A fuel passage in a small carburetor is cored and drilled into its aluminium die casting from outside, and the mouth must be closed for good. From the outer face the hole is reamed to 7 mm H7 for 5.7 mm, then goes on inward at 5.7 mm, narrowing with the core's draft to 4.8 mm deep inside; the closure has to stay below the face and out of the narrower passage. Petrol with up to 10 % ethanol stands behind it at up to 10 kPa, from -20 to 50 °C, on a vibrating engine. Each carburetor has one such mouth, which makes 200,000 a year.

The fuel pushes with only 0.01 × 38.5 = 0.4 N, so the fit has to seal rather than carry load. A plain pressed cylinder does that without a thread or a gasket.

Aluminium 6061-T6 expands almost like the casting, so the fit doesn't slacken with heat. The plug is turned from bar and parted off.

It is 7.04 mm across, held to h6. In the largest H7 hole, 7.015 mm, it is still 0.016 mm tight. Its 4 mm length leaves 1.7 mm of the reamed depth free, enough to sink it below the face and keep it off the step. The inner end tapers by 0.2 mm in radius over 0.4 mm, to start it straight. A ring groove 0.7 mm wide runs round the land.

The model, in CadQuery:

```python
"""Passage plug."""

import cadquery as cq

PLUG = (7, 4)


def tight(d):
    """The radius that is a press fit in a reamed hole."""
    return (d + (0.028 if d < 6 else 0.04)) / 2


def plug_profile(d, length):
    """Pressed in at z = 0, with a lead-in."""
    r = tight(d)
    return [(0, 0), (r - 0.2, 0), (r, 0.4), (r, length), (0, length)]


r, start, end = PLUG[0] / 2 - 0.15, 1.8, 1.8 + 0.7

ring = (
    cq.Workplane("XY", origin=(0, 0, start))
    .circle(r + 1)
    .circle(r)
    .extrude(end - start)
)

result = (
    cq.Workplane("XZ")
    .polyline(plug_profile(*PLUG))
    .close()
    .revolve(360, (0, 0, 0), (0, 1, 0))
    .cut(ring)
)
```
